Users set the band tension of a saw by a red pointer inside its head. This part is what they read it against, from 0 to 7 kN. That is the force on the saw's upper wheel, twice the pull in the band.

It goes on a flat steel wall with two M4 threads, one 50 mm above the other. Take the point midway between them as datum. With no tension, the pointer's tip stands 52 mm to the left, and each kilonewton moves it 6.2 mm to the right. Its height also changes, with the band's length and with the swing, from about 31 mm below the datum to 11 mm above, and that must not affect the reading. The pointer passes 4 mm in front of the wall, also over the threads.

There is fine dust, and a brush now and then. 500 a year.

Since the tip wanders up and down, a point mark would be read wrongly. Each kilonewton therefore gets a vertical line, 53 mm long and 0.4 mm wide. Eight of them stand 6.2 mm apart, for 0 to 7 kN. Without figures a user would have to count them, so the figures 0 to 7 stand in the 10 mm above the lines, 5 mm high, and "kN" between the holes. Their strokes are as wide and as deep as the lines.

The pointer leaves only 4 mm, and M4 button heads take 2.2 mm of that. A 1 mm sheet keeps 0.8 mm between heads and pointer.

The plate is 68 x 64 mm with 2 mm corners. Its two 4.5 mm holes stand to the right of the lines.

I use aluminium 5052, engraved and cut on the laser in one set-up, so the lines are true to the holes. The lines are 0.3 mm deep, so brushing doesn't wear them away as it would print. Then the plate is anodised dark. That alone would leave the lines as dark as the plate and hard to read, so lines and figures are then filled with white paint and the face is wiped clean. The paint lies below the face, where the brush hardly reaches it.

The model, in OpenSCAD:

```openscad
// Tension scale. The origin is the middle of the plate's back, 27 mm to the left of the datum
// between the threads; +x is to the right, +y up, +z away from the wall.

$fn = 96;

SCALE_SIZE = [68, 64];
SCALE_R = 2;
SCALE_SCREWS = [[27, 25], [27, -25]];
TICK_DEPTH = 0.3;  // filled with white paint after anodising
TICK_W = 0.4;
SCALE_T = 1;
SCALE_TICK_Y = [-31, 22];
SCALE_ZERO = -25;
SCALE_PITCH = 6.2;
SCALE_TICKS = 8;  // a line for each kN on the wheel
FIGURE_H = 5;
// Each character is one stroke on a grid; a figure is 4 wide and 8 high.
FIGURES = [
    [[1, 0], [3, 0], [4, 1], [4, 7], [3, 8], [1, 8], [0, 7], [0, 1], [1, 0]],
    [[0, 6], [2, 8], [2, 0]],
    [[0, 7], [1, 8], [3, 8], [4, 7], [4, 5], [0, 0], [4, 0]],
    [[0, 8], [4, 8], [2, 5], [3, 5], [4, 4], [4, 1], [3, 0], [1, 0], [0, 1]],
    [[3, 0], [3, 8], [0, 2], [4, 2]],
    [[4, 8], [0, 8], [0, 5], [3, 5], [4, 4], [4, 1], [3, 0], [1, 0], [0, 1]],
    [[4, 7], [3, 8], [1, 8], [0, 7], [0, 1], [1, 0], [3, 0], [4, 1], [4, 4], [3, 5], [0, 5]],
    [[0, 8], [4, 8], [1, 0]]
];
UNIT = [  // "k" and "N", side by side about the same middle
    [[-3, 8], [-3, 0], [-3, 3], [0, 5], [-3, 3], [0, 0]],
    [[3, 0], [3, 8], [7, 0], [7, 8]]
];
CLEAR_4 = 4.5;
eps = 0.01;

module panel(size, r) {
    offset(r = r)
        square([size[0] - 2 * r, size[1] - 2 * r], center = true);
}

module ticks() {
    for (k = [0 : SCALE_TICKS - 1])
        translate([SCALE_ZERO + k * SCALE_PITCH - TICK_W / 2, SCALE_TICK_Y[0], SCALE_T - TICK_DEPTH])
            cube([TICK_W, SCALE_TICK_Y[1] - SCALE_TICK_Y[0], TICK_DEPTH + eps]);
}

module character(path, middle) {
    grid = (FIGURE_H - TICK_W) / 8;
    translate([middle[0], middle[1], SCALE_T - TICK_DEPTH])
        linear_extrude(TICK_DEPTH + eps)
            for (i = [1 : len(path) - 1])
                hull()
                    for (p = [path[i - 1], path[i]])
                        translate([(p[0] - 2) * grid, (p[1] - 4) * grid])
                            circle(d = TICK_W, $fn = 16);
}

module figures() {
    for (k = [0 : SCALE_TICKS - 1])
        character(FIGURES[k], [SCALE_ZERO + k * SCALE_PITCH, (SCALE_TICK_Y[1] + SCALE_SIZE[1] / 2) / 2]);
    for (path = UNIT)
        character(path, [SCALE_SCREWS[0][0], 0]);
}

module scale_plate() {
    difference() {
        linear_extrude(SCALE_T)
            panel(SCALE_SIZE, SCALE_R);
        ticks();
        figures();
        for (p = SCALE_SCREWS)
            translate([p[0], p[1], -eps])
                cylinder(d = CLEAR_4, h = SCALE_T + 2 * eps);
    }
}

scale_plate();
```
